An oven door has a clear plastic shield in its window, held at the edges in a soft silicone channel. Four of these parts, one along each side, line the window and press the channel against the door's face.

Datum: the window's centre, on the face of the door's inner liner that looks into the door; heights run toward the door's outer face.
- Liner: 0.8 mm painted steel with an opening 260 mm square.
- Silicone channel: covers from 122.5 to 139.5 mm from the centre on each side. Its near face is at height 12.7 when free, and it should be squeezed by 0.3 mm.
- Clear view: 240 mm square must stay free.
- The four parts must be alike and must not collide at the corners.
- The shield reaches 95 °C.
- Permanently fixed to the liner; no sharp edge toward the window.
- 8,000 a year.

The part has to stand on the liner, span the depth and press flat, which is a Z section. A 14 mm foot is welded to the liner, the web rises at the opening's edge, and a 7 mm lip turns inward over the silicone. The lip's outer face is at height 13.0, so it squeezes the channel by 0.3 mm. It ends 123 mm from the centre, outside the clear view.

Four alike avoid left and right pieces. Each is 259 long, so the webs leave 0.5 mm between neighbours. The lips would cross at the corners, so each is cut back to 245, again with 0.5 mm between them.

DC01 of 0.8 mm matches the liner for welding, and both are powder-coated together. The flat lip spreads the squeeze, where a bare sheet edge would cut into the silicone. But the lip's own free edge points toward the window, and left square as cut it would miss the need for no sharp edge there. So all four corners round this edge, the two long ones and the short one at each end, are rounded to 0.3 mm before welding and coating, which leaves 0.2 mm of the sheet's 0.8 flat between them. The lip's end faces look into the door's corners, away from the window, and are only deburred.

The part in build123d (millimetres):

```python
"""Window bead. A Z section on the liner that lines the window; its lip bears flat on the silicone channel.
The origin is the middle of the opening's edge, 130 from the window's centre; y points away from that centre, z toward the door's outer face."""

from build123d import *

SHEET = 1
LAP = 14
DOOR_T = 22
PAN_T, LINER_T = 1.5, 0.8  # the door's outer sheet and its inner liner
REVEAL = 260
SHIELD_T = 4
GLAZING_T = 1.5
GLAZING_SQUEEZE = 0.3
BEAD_H = DOOR_T - PAN_T - LINER_T - SHIELD_T - 2 * GLAZING_T + GLAZING_SQUEEZE
BEAD_LIP = 7
BEAD_EDGE_R = 0.3
DOWN = (Align.CENTER, Align.CENTER, Align.MAX)
CUT = Mode.SUBTRACT


def bent(points, t, r=None):
    """Section of folded sheet: the points follow one face, the metal lies to their left, r is the inside radius."""
    r = r or t
    line = [Vector(p) for p in points]
    ways = [(b - a).normalized() for a, b in zip(line, line[1:])]
    lefts = [Vector(-way.Y, way.X) for way in ways]
    other = [p + (a + b) * (t / (1 + a.dot(b))) for p, a, b in zip(line, lefts[:1] + lefts, lefts + lefts[-1:])]
    with BuildSketch() as section:
        Polygon(*line, *other[::-1], align=None)
        for k in range(1, len(line) - 1):
            outer, inner = (line[k], other[k]) if ways[k - 1].cross(ways[k]).Z > 0 else (other[k], line[k])
            fillet(section.vertices().sort_by_distance(outer)[0], r + t)
            fillet(section.vertices().sort_by_distance(inner)[0], r)
    return section.sketch


lip = BEAD_H - LINER_T
with BuildPart() as bead:
    extrude(Plane.YZ * bent([(-BEAD_LIP, lip), (0, lip), (0, 0), (LAP, 0)], LINER_T), (REVEAL - SHEET) / 2, both=True)
    with Locations((0, 0, BEAD_H)), GridLocations(REVEAL, 0, 2, 1):
        Box(2 * BEAD_LIP + SHEET, 2 * LAP, 3 * LINER_T, align=DOWN, mode=CUT)  # the lips pass each other at the corners
    fillet(bead.edges().group_by(Axis.Y)[0], BEAD_EDGE_R)  # the lip's free edge points toward the window

result = bead.part
```
